This shaft turns air pressure into torque and drives a planetary gear. Positions run back from the front face of the motor cylinder.

- Cylinder: 26 mm bore, centred 1.68 mm above the rotor's axis, faces at 0 and 35. Keep 0.07 mm at the closest place and 0.05 mm at each end.
- End plates: 4 mm thick, with 8.2 mm holes.
- Five vanes, 2 mm thick and 6.8 high.
- Bearings, 6 mm bore: front from −10.2 to −4.2, which alone locates the rotor; rear from 39.8 to 45.8.
- Three planets from −21.8 to −13.3, their axes 8.25 mm out: 25 teeth, module 0.5, 20°, profile shift −0.45. The fixed ring has 58 teeth.

It runs at 16,000 rpm both ways and stalls at 0.6 Nm. 20,000 a year.

The planets' orbit leaves room for 8 teeth in the middle, too small to fit on a shaft as a separate gear. I therefore cut the pinion on the rotor itself, in 16MnCr5, case-hardened and ground on body and journals.

The body is 22.5 × 34.9 mm, which gives the gaps asked for. Slots of 2.1 mm run down to radius 4.2, deep enough for a vane pushed fully in, and leave a core of 8.4 mm. The hubs are 8 mm, so the slotting saw passes over them. The front hub ends in a ground shoulder at −4.2, where the bearing seats.

The pinion's teeth are shifted by +0.45 to match the planets and strengthen the roots, and topped at 5.3 mm to keep a land. Behind them the hob needs room to run out, so there is a neck of 3.15 mm. At stall it twists to 16 × 606/(π × 3.15³) = 99 MPa. It rises toward the journal in a 3 mm radius, since a sharp corner there would invite fatigue.

The part in CadQuery (millimetres):

```python
"""Rotor. x = 0 is the cylinder's front."""

from math import acos, cos, degrees, pi, radians, sin, sqrt, tan
import cadquery as cq

FLOOR_X = 45
GASKET_T = 0.5
PLATE_T = 4
CYLINDER_L = 35
SPACER_L = 9
ROTOR_D = 22.5
END_PLAY = 0.05
HUB_D = 8
SLOT_ROOT = 4.2
FLOAT = 0.3  # the front bearing alone locates the rotor; the rear one may slide so far each way
FRONT_GAP = 0.2  # the front bearing is pressed home on the rotor's ground shoulder, and stands clear of the plate
VANES = 5
SLOT_W = 2.1
SMALL = (6, 10.2, 19, 6)
REAR_PLATE_X = FLOOR_X - GASKET_T - PLATE_T
CYLINDER_X = REAR_PLATE_X - CYLINDER_L
SPACER_X = CYLINDER_X - PLATE_T - SPACER_L
MODULE = 0.5
SUN = 8
SHIFT = 0.45
BACKLASH = 0.04
PINION_D, PINION_L, RUN_OUT_L, RUN_OUT_R = 5.3, 7.5, 5, 3  # topped, which leaves its teeth a land
RING_L = 15
FLANGE_L = 6
RING_X = SPACER_X - RING_L
PLANET_X = RING_X + FLANGE_L + 0.2


def polar(r, angle):
    return r * cos(radians(angle)), r * sin(radians(angle))


def gear(sketch, teeth, shift, root_d, tip_d, thinning):
    """Involute outline, 20 degrees, with a tooth on its first axis."""
    angle, involute = radians(20), lambda a: tan(a) - a
    base = MODULE * teeth / 2 * cos(angle)
    half = lambda r: degrees((pi / 2 + 2 * shift * tan(angle) - thinning / MODULE) / teeth + involute(angle) - involute(acos(min(base / r, 1))))
    root, tip = root_d / 2, tip_d / 2
    low = max(base, root)
    mid = low + (tip - low) * 0.45
    pitch = 360 / teeth
    sketch = sketch.moveTo(*polar(root, -half(low)))
    for k in range(teeth):
        a = k * pitch
        if base > root:
            sketch = sketch.lineTo(*polar(low, a - half(low)))
        sketch = (
            sketch.threePointArc(polar(mid, a - half(mid)), polar(tip, a - half(tip)))
            .threePointArc(polar(tip, a), polar(tip, a + half(tip)))
            .threePointArc(polar(mid, a + half(mid)), polar(low, a + half(low)))
        )
        if base > root:
            sketch = sketch.lineTo(*polar(root, a + half(low)))
        sketch = sketch.threePointArc(polar(root, a + pitch / 2), polar(root, a + pitch - half(low)))
    return sketch.close()


PINION_X = PLANET_X + 0.3 - CYLINDER_X
PINION_END = PINION_X + PINION_L
RUN_OUT = (PINION_END, PINION_END + RUN_OUT_L)  # a neck for the hob, which rises to the journal in a wide radius
PINION_ROOT = MODULE * (SUN - 2.5 + 2 * SHIFT)
RUN_OUT_D = PINION_ROOT - 0.05
RUN_OUT_BEND = RUN_OUT[1] - sqrt(RUN_OUT_R ** 2 - (RUN_OUT_R - (PINION_D - RUN_OUT_D) / 2) ** 2)
FRONT_SEAT, REAR_SEAT = -PLATE_T - FRONT_GAP, FLOOR_X + FLOAT - CYLINDER_X
JOURNAL_D = SMALL[0] + 0.006

body = (
    cq.Workplane("XY")
    .moveTo(PINION_X, 0)
    .lineTo(PINION_X, PINION_D / 2 - 0.3)
    .lineTo(PINION_X + 0.3, PINION_D / 2)
    .lineTo(PINION_END, PINION_D / 2)
    .lineTo(PINION_END, RUN_OUT_D / 2)
    .lineTo(RUN_OUT_BEND, RUN_OUT_D / 2)
    .tangentArcPoint((RUN_OUT[1], PINION_D / 2), relative=False)
    .lineTo(RUN_OUT[1] + 0.3, JOURNAL_D / 2)
    .lineTo(FRONT_SEAT, JOURNAL_D / 2)
    .lineTo(FRONT_SEAT, HUB_D / 2)
    .lineTo(END_PLAY, HUB_D / 2)
    .lineTo(END_PLAY, ROTOR_D / 2)
    .lineTo(CYLINDER_L - END_PLAY, ROTOR_D / 2)
    .lineTo(CYLINDER_L - END_PLAY, HUB_D / 2)
    .lineTo(REAR_SEAT, HUB_D / 2)
    .lineTo(REAR_SEAT, JOURNAL_D / 2)
    .lineTo(REAR_SEAT + SMALL[3] - 0.3, JOURNAL_D / 2)
    .lineTo(REAR_SEAT + SMALL[3], JOURNAL_D / 2 - 0.3)
    .lineTo(REAR_SEAT + SMALL[3], 0)
    .close()
    .revolve(360, (0, 0, 0), (1, 0, 0))
)

slots = (
    cq.Workplane("YZ")
    .polarArray(SLOT_ROOT, 0, 360, VANES)
    .rect(ROTOR_D, SLOT_W, centered=(False, True))
    .extrude(CYLINDER_L)
)

tooth_gaps = gear(
    cq.Workplane("YZ", origin=(PINION_X, 0, 0)).circle(HUB_D / 2),
    SUN, SHIFT, PINION_ROOT, PINION_D + 0.06, BACKLASH,
).extrude(PINION_L)

result = body.cut(slots).cut(tooth_gaps)
```
